- Seals a cast encoder cover to the flat rear face of a servo motor against hose water, IP65.
- Datum: motor axis. The joint's faces end up 0.8 mm apart, with nothing but this part between them.
- Motor side: flat face with an 82 mm pilot standing 3 mm high inside the joint.
- Cover rim: 89 mm outside and 82.4 mm inside. At the top it rises into a neck, about 28 mm wide outside and 22 mm inside, whose opening reaches 50 mm above the axis. The motor's face ends 54.8 mm above it.
- Four M4 screws at 53.9 mm radius pull the cover down through ears 9 mm wide; the first is 28.2° below horizontal, the rest at 90° steps.
- The cover comes off for encoder service. Oil mist is likely. 10,000 needed yearly.

Oil mist points to nitrile, and a flat joint needs no more than sheet cut on a steel-rule die. The sheet is 1 mm thick, so the 0.8 mm gap squeezes it by 20 %.

The ring runs from 82.6 to 90 mm diameter. It drops over the 82 mm pilot, which holds it in place while the cover goes on, and gives 3.2 mm of contact under the rim. At the neck the band follows the opening, 3.2 mm wide at the sides and 4.5 mm at the top.

The ears belong to the same piece, with 10.6 mm discs round 4.4 mm screw holes. Rubber under every screw keeps the cover level; with a bare ring, each ear would bend down across the gap. There is no metal stop, so the screws must be tightened to a set torque.

CAD program (build123d, mm):

```python
"""Cover gasket."""

import math
from build123d import *

FRAME = 110  # the motor is 110 square about its axis
COVER_PILOT_D = 82
GASKET_T = 1
COVER_D = 89
COVER_SCREW = (47.5, -25.5)
EAR_D = 9
PAD_NECK_W = 26.4
PAD_ROOM_W = 22
PAD_ROOF = 6


def polar(radius, angle):
    return radius * math.cos(math.radians(angle)), radius * math.sin(math.radians(angle))


COVER_SCREWS = [polar(math.hypot(*COVER_SCREW), math.degrees(math.atan2(COVER_SCREW[1], COVER_SCREW[0])) + 90 * k) for k in range(4)]


def cover_outline(diameter, pad_w, pad_top, corner):
    """A circle with the cover's neck on top."""
    with BuildSketch() as outline:
        Circle(diameter / 2)
        Rectangle(pad_w, pad_top, align=(Align.CENTER, Align.MIN))
        fillet([v for v in outline.vertices() if diameter / 4 < v.Y < pad_top - 1], corner)
    return outline.sketch


def cover_ears():
    with BuildSketch() as ears:
        with PolarLocations(math.hypot(*COVER_SCREW) - 4, 4, math.degrees(math.atan2(COVER_SCREW[1], COVER_SCREW[0]))):
            SlotCenterToCenter(8, EAR_D)
    return ears.sketch


def cover_gasket_outline():
    outside, ears = cover_outline(COVER_D + 1, PAD_NECK_W + 2, FRAME / 2 - 0.5, 2), cover_ears()
    inside = cover_outline(COVER_PILOT_D + 0.6, PAD_ROOM_W, FRAME / 2 - PAD_ROOF + 1, 2)
    with BuildSketch() as outline:
        add(outside)
        add(ears)
        with Locations(*COVER_SCREWS):
            Circle(5.3)
            Circle(2.2, mode=Mode.SUBTRACT)
        add(inside, mode=Mode.SUBTRACT)
    return outline.sketch


with BuildPart() as gasket:
    extrude(cover_gasket_outline(), GASKET_T)

result = gasket.part
```
